A sensor shelf sticks out in front of a robot's rack, and a brace on each side has to hold it up. Take the front post's centreline and the shelf arm's top face as datums.

The post is upright 20 x 20 mm slotted profile, running from the datum face down 241 mm. The arm is the same profile, lying level: it butts against the post's front face and ends 160 mm ahead of the centreline. Nothing else ties the two together. Their inner faces are flush, and both slots take M5 nuts. A shelf plate lies on top of the arm.

The shelf carries about 1 kg of instruments, but someone will lean on it: allow 200 N down at the front edge, shared by both sides. Disinfectant mist and washdown. 100 a year.

Post and arm have flush inner faces, so a flat plate screwed across the corner joins them without a bend. It is laser-cut from 3 mm 5052 aluminium and powder-coated against the mist.

The plate is 166 mm long and 212 high, with a sloping front edge that makes a triangle under the arm. Two M5 holes lie on the arm's centreline, 35 and 140 mm ahead of the post's. Two more lie on the post, 135 and 180 mm down.

The post pair works hardest. One side's 100 N at 160 mm, over screws 45 mm apart, gives 356 N on each. In 3 mm plate that is 356 / (5 x 3) = 24 MPa, which is light.

Two windows take out weight and leave a diagonal strip about 21 mm wide between them. A narrow slot follows the sloping edge. The top edge stops 1 mm short of the shelf plate, so the plate beds on the arm alone.

The part in build123d (millimetres):

```python
"""Shelf brace. Forward is -x and up is z; the post's centreline lies at x = -350, the arm's top face at z = 605."""

import math
from build123d import *

BAR = 20
POSTS_X = (-350, -165, 180, 350)
POST_TOP = 605
PLATE_T = 3
SHELF_BRACE = [(-506, 604), (-340, 604), (-340, 392), (-378, 392), (-506, 582)]
SHELF_BRACE_WINDOWS = [[(-484, 581), (-390, 581), (-442, 522)], [(-428, 506), (-380, 560), (-380, 434)]]
SHELF_BRACE_SLOT = ((-486, 568), (-456, 525), 4)
SHELF_BRACE_SCREWS = [(-490, POST_TOP - BAR / 2), (-385, POST_TOP - BAR / 2), (POSTS_X[0], 470), (POSTS_X[0], 425)]
CLEAR = {3: 3.4, 4: 4.5, 5: 5.5, 6: 6.6, 8: 9, 10: 11}
ADD, CUT = Mode.ADD, Mode.SUBTRACT


def outline(points, radius=0):
    """A flat face through the points; a third number, or else radius, rounds that corner."""
    corners, edges, joints = [Vector(*p[:2]) for p in points], [], []
    for k, p in enumerate(points):
        r, b = p[2] if len(p) > 2 else radius, corners[k]
        u, v = (corners[k - 1] - b).normalized(), (corners[(k + 1) % len(points)] - b).normalized()
        half = math.acos(max(-1, min(1, u.dot(v)))) / 2
        back = r / math.tan(half)
        joints.append((b + u * back, b + (u + v).normalized() * (r / math.sin(half) - r) if back > 1e-6 else None, b + v * back))
    for (a, middle, b), following in zip(joints, joints[1:] + joints[:1]):
        if middle is not None:
            edges.append(Edge.make_three_point_arc(a, middle, b))
        if (following[0] - b).length > 1e-6:
            edges.append(Edge.make_line(b, following[0]))
    face = Face(Wire(edges))
    return face if face.normal_at().Z > 0 else -face


def prism(plane, face, amount, mode=ADD):
    extrude(plane * face, amount=amount, dir=plane.z_dir, mode=mode)


def truss(rim, windows, screws, t, radius=4):
    """An upright plate from y = 0 to -t."""
    with BuildPart() as p:
        with BuildSketch(Plane.XZ):
            add(outline(rim, 2))
            for window in windows:
                add(outline(window, radius), mode=CUT)
            for hole, d in screws:
                with Locations(hole):
                    Circle(d / 2, mode=CUT)
        extrude(amount=t)
    return p.part


blank, (a, b, width) = truss(SHELF_BRACE, SHELF_BRACE_WINDOWS, [(q, CLEAR[5]) for q in SHELF_BRACE_SCREWS], PLATE_T), SHELF_BRACE_SLOT
with BuildSketch() as slot:
    SlotCenterPoint((Vector(a) + Vector(b)) / 2, b, width)
with BuildPart() as p:
    add(blank)
    prism(Plane.XZ, slot.sketch, PLATE_T, CUT)

result = p.part
```
